Router operators change cutters by hand with two wrenches. We need the nut that presses an ER25 collet into the spindle's socket and pulls it out again. Lengths run rearward from the collet's front face.

- Collet: front face 20.5 mm across, widening at 30° a side to a 25.5 mm head, 5 mm long. Behind it is a groove 22 mm in diameter and 3.1 mm wide. The slit head can be squeezed smaller.
- Shaft: ends at 11.7 mm, with a male M32 x 1.5 thread 14 mm long.
- Travel: on the smallest shank a collet accepts, the nut goes 4.4 mm further on.
- Release: undoing the nut must free the collet from its 8° socket. The collet clips in and out by hand.
- Wrench: six lugs, 60° apart, over a 42 mm outside, put on from the front.
- Torque: about 100 N m, at every cutter change.
- Speed: 24,000 rpm, so the nut must be balanced in itself.
- Output: 2,000 a year.

The nut has to push on the collet's cone and pull on its groove. A 30° seat at the front pushes. Behind it, a 1.6 mm lip with a 25 mm hole, set 1 mm off centre, reaches over the head by 1.25 mm on one side. The 25.5 mm head springs through it, and a 28.5 mm recess gives it room.

The lip ends 4.7 mm ahead of the shaft, so the 4.4 mm of extra travel is free. 

Off centre, the lip is 6.2 g mm out of balance, which at 400 turns a second means a turning force of 39 N. A 4.5 mm dimple, drilled in the outside on the lip's heavy side, cancels it almost fully.

Six slots, 7 mm wide and 2.2 mm deep, are open at the front for the wrench. 

The nut is turned from 42CrMo4, milled, hardened to 34 HRC against wear from repeated tightening, ground and blackened.

CAD program (FreeCAD, mm):

```python
"""Collet nut. DIN 6499 ER25: a 30 degree seat, and a lip that clips into the collet's groove and draws it out.

z = 0 is the nut's front face, 0.3 mm ahead of the collet's front face; z runs rearward.
"""

from math import radians, tan
import FreeCAD as App
import Part
from FreeCAD import Vector

RELIEF_W, RELIEF_DEEP = 2.5, 0.3  # run-out for threading tool and grinding wheel
SEAM = 0.2  # the smallest chamfers and gaps
HEAD_ANGLE = 30
HEAD_FACE_D = 20.5
HEAD_TAPER = 2 * tan(radians(HEAD_ANGLE))
NUT_D = 42
NUT_L = 20
NUT_FACE_D = 32
NUT_BEVEL = 3
NUT_BACK_EDGE = 1.5
NOSE_THREAD = 32
COLLET_SUNK = 0.3
NUT_SLOTS = 6
NUT_SLOT_W = 7
NUT_SLOT_L = 15
NUT_SLOT_DEEP = 2.2
RECESS_D, RECESS_Z = 28.5, 3.2  # room for the collet's head
LIP_D, LIP_BORE, LIP_OFF, LIP_W, LIP_ANGLE = 25, 22.8, 1, 1.6, 150  # off-centre lip; the collet's head springs through
DIMPLE_D, DIMPLE_DEEP, DIMPLE_Z, DIMPLE_POINT = 4.5, 2.3, 15.5, 140  # balances the lip, on its thick side
ORIGIN, X, Z = Vector(0, 0, 0), Vector(1, 0, 0), Vector(0, 0, 1)


def half_section(*corners):
    """The face of a turned piece. A corner is (diameter, z) or (diameter, z, chamfer)."""
    points = [Vector(d / 2, 0, z) for d, z, *_ in corners]
    outline = []
    for i, (point, corner) in enumerate(zip(points, corners)):
        if len(corner) == 3:
            for neighbour in (points[i - 1], points[(i + 1) % len(points)]):
                outline.append(point + (neighbour - point).normalize() * corner[2])
        else:
            outline.append(point)
    return Part.Face(Part.makePolygon(outline + outline[:1]))


def groove(d_from, d_floor, d_to, z, width=RELIEF_W):
    """The corners of a groove from z on; a negative width runs toward the nose."""
    return [(d_from, z), (d_floor, z), (d_floor, z + width), (d_to, z + width)]


milled = True

lip, seat = RECESS_Z + RELIEF_W, HEAD_FACE_D + (RECESS_Z - COLLET_SUNK) * HEAD_TAPER
nut = half_section((HEAD_FACE_D, 0), (NUT_FACE_D, 0), (NUT_D, NUT_BEVEL), (NUT_D, NUT_L, NUT_BACK_EDGE), (NOSE_THREAD, NUT_L, SEAM),
                   *groove(NOSE_THREAD, NOSE_THREAD + 2 * RELIEF_DEEP, LIP_BORE, lip + LIP_W + RELIEF_W, -RELIEF_W),
                   *groove(LIP_BORE, RECESS_D, seat, lip, -RELIEF_W), (HEAD_FACE_D, COLLET_SUNK)).revolve(ORIGIN, Z, 360)
if milled:
    lip_bore = Part.makeCylinder(LIP_D / 2, LIP_W, Vector(-LIP_OFF, 0, lip))
    nut = nut.cut(lip_bore.rotated(ORIGIN, Z, LIP_ANGLE))

    floor, side, top = NUT_D / 2 - NUT_SLOT_DEEP, NUT_SLOT_W / 2, NUT_SLOT_L - NUT_SLOT_W / 2
    sides = Part.makePolygon([Vector(floor, -side, top), Vector(floor, -side, 0), Vector(floor, side, 0), Vector(floor, side, top)])
    end = Part.Arc(Vector(floor, side, top), Vector(floor, 0, NUT_SLOT_L), Vector(floor, -side, top)).toShape()
    slot = Part.Face(Part.Wire(sides.Edges + [end])).extrude(X * (2 * NUT_SLOT_DEEP))
    for i in range(NUT_SLOTS):
        nut = nut.cut(slot.rotated(ORIGIN, Z, i * 360 / NUT_SLOTS))

    bottom = Vector(NUT_D / 2 - DIMPLE_DEEP, 0, DIMPLE_Z)
    dimple = Part.makeCylinder(DIMPLE_D / 2, 2 * DIMPLE_DEEP, bottom, X)
    dimple = dimple.fuse(Part.makeCone(DIMPLE_D / 2, 0, DIMPLE_D / 2 / tan(radians(DIMPLE_POINT / 2)), bottom, -X))
    nut = nut.cut(dimple.rotated(ORIGIN, Z, LIP_ANGLE))

result = nut
Part.show(result)
```
